Two such blades form the folding propeller of a heavy spraying drone. This one is for the rotors that turn anticlockwise seen from above; 1,200 a year.

Requirements, from the blade's pivot axis:
- The pivot is upright, 36 mm from the rotor's axis. The partner's pivot is opposite.
- The blade turns on a bush 11.8 mm across, between two washers of 20 mm diameter whose faces are 6.5 mm apart. A wave washer under the lower one presses it up with 38 N and can give 0.4 mm.
- It flings out by itself on spin-up and folds by hand beside its partner.
- Each blade lifts 34.5 N at 2,700 rpm for minutes on end, and 73 N at 3,900 rpm for seconds. The shaft gives it 2.55 N m at most.
- The next rotor's axis is 919 mm away and carries an equal propeller.
- Low hover power matters more than low weight.
- Grit, pesticide mist and sun.
- Blades must be alike enough to be paired by weight.

A large disc hovers on less power. The blade reaches 357.5 mm from its pivot, so the propeller measures 787 mm and clears its neighbour by 132 mm.

At 1,200 a year a mould pays, and it repeats the twist and weight. I expect PA6-GF30 to be stiff and tough enough, but the lift also bends the root, which is to be tested. At 3,900 rpm I estimate a pull of 1.9 kN. Across the eye, (28 − 12) × 6.5 mm, that is 18 MPa on average.

The solid root fills the 6.5 mm between the washers and runs into the aerofoil without a step that would concentrate the stress. The sections' centroids lie level with the root, so the pull doesn't bend the shank.

The chord is widest, about 66 mm, 60 mm out, and 32 mm near the tip. The pitch falls from 20° to 8° over the same length, as the blade's speed rises. Thickness falls from 4.5 to 2.2 mm, with 0.9 mm edges that the mould can fill. The tip turns upward. A small flat on the root's end takes the gate.

The model, in build123d:

```python
"""Blade CCW."""

import functools
from build123d import *

BUSH_D = 12
ROOT_D = 28
ROOT_T = 6.5
ROOT_L, BLADE_EDGE, EDGE_CROWN, GATE_FLAT = 13, 0.9, 0.35, 0.3
CAMBER, CAMBER_RUN = 0.038, 48  # share of the chord, and the length in which it grows from the root
AEROFOIL = ((0, 0, 0), (0.04, 0.45, 0.19), (0.14, 0.83, 0.58), (0.33, 1, 0.97), (0.58, 0.82, 0.91), (0.8, 0.46, 0.56), (1, 0, 0))
ROOT_STATION = (ROOT_L, ROOT_D / 2 - EDGE_CROWN, 0, EDGE_CROWN - ROOT_D / 2, 0, ROOT_T, ROOT_T)
BLADE_SHANK = (ROOT_STATION, (21, 14, 0.7, -15.2, -0.8, 6.4, 5.2), (30, 15, 2.2, -20, -3.8, 6, 3.4), (45, 18.5, 5.4, -31, -10, 5.2, 1.6), (60, 20.5, 7.5, -41, -15, 4.5, BLADE_EDGE))
BLADE_SPAN = (BLADE_SHANK[-1], *((*s, BLADE_EDGE) for s in ((100, 21.5, 6, -39, -12.2, 4.2), (150, 20.5, 4.4, -34, -8.6, 3.8), (210, 18.5, 3.3, -29, -5.9, 3.3), (270, 16, 2.6, -24, -4, 2.7), (333, 13, 2.2, -18, -2.2, 2.2))))
BLADE_TIP = (BLADE_SPAN[-1], *((*s, BLADE_EDGE) for s in ((341, 12.5, 2.9, -17, -1.2, 2.1), (349, 11.5, 5.6, -14.5, 2.2, 2), (357.5, 9.5, 10.5, -9, 8.2, 1.9))))


def chord_line(station, side=0):
    """Points from the leading to the trailing edge: on the mean line, or on the upper (1) or lower (-1) face."""
    x, ly, lz, ty, tz, thick, edge = station
    camber = CAMBER * (ly - ty) * min(max(x - ROOT_L, 0) / CAMBER_RUN, 1)
    return [(x, ly + (ty - ly) * u, lz + (tz - lz) * u + camber * bow + side * (edge + (thick - edge) * full) / 2) for u, full, bow in AEROFOIL]


def aerofoil(station):
    """A section across the blade, fullest at a third of its chord and cambered upward, with crowned edges."""
    x, ly, lz, ty, tz, *_ = station
    upper, lower = chord_line(station, 1), chord_line(station, -1)
    with BuildLine() as outline:
        Spline(*upper)
        ThreePointArc(upper[-1], (x, ty - EDGE_CROWN, tz), lower[-1])
        Spline(*lower[::-1])
        ThreePointArc(lower[0], (x, ly + EDGE_CROWN, lz), upper[0])
    return Face(outline.wire())


@functools.cache
def solid_blade():
    """Along x from its pivot, leading edge toward +y, with an upturned tip; two make a 31 inch propeller. The solid root runs into the aerofoil without a step."""
    r, h = ROOT_D / 2 - EDGE_CROWN, ROOT_T / 2
    with BuildPart() as blade:
        with BuildSketch(Plane.YZ):
            with BuildLine():
                Polyline((r, h), (0, h), (0, -h), (r, -h))
                ThreePointArc((r, -h), (ROOT_D / 2, 0), (r, h))
            make_face()
        revolve(axis=Axis.Z, revolution_arc=180)
        split(bisect_by=Plane.YZ.offset(GATE_FLAT - ROOT_D / 2))
        extrude(aerofoil(ROOT_STATION), ROOT_L, dir=(-1, 0, 0))
        for stations in (BLADE_SHANK, BLADE_SPAN, BLADE_TIP):
            loft([aerofoil(s) for s in stations])
    return blade.part


@functools.cache
def make_blade_ccw():
    """Blades are weighed and paired within 0.1 g, and each rotor is balanced with its pair on."""
    with BuildPart() as blade:
        add(solid_blade())
        Hole(BUSH_D / 2)
    return blade.part


result = make_blade_ccw()
```
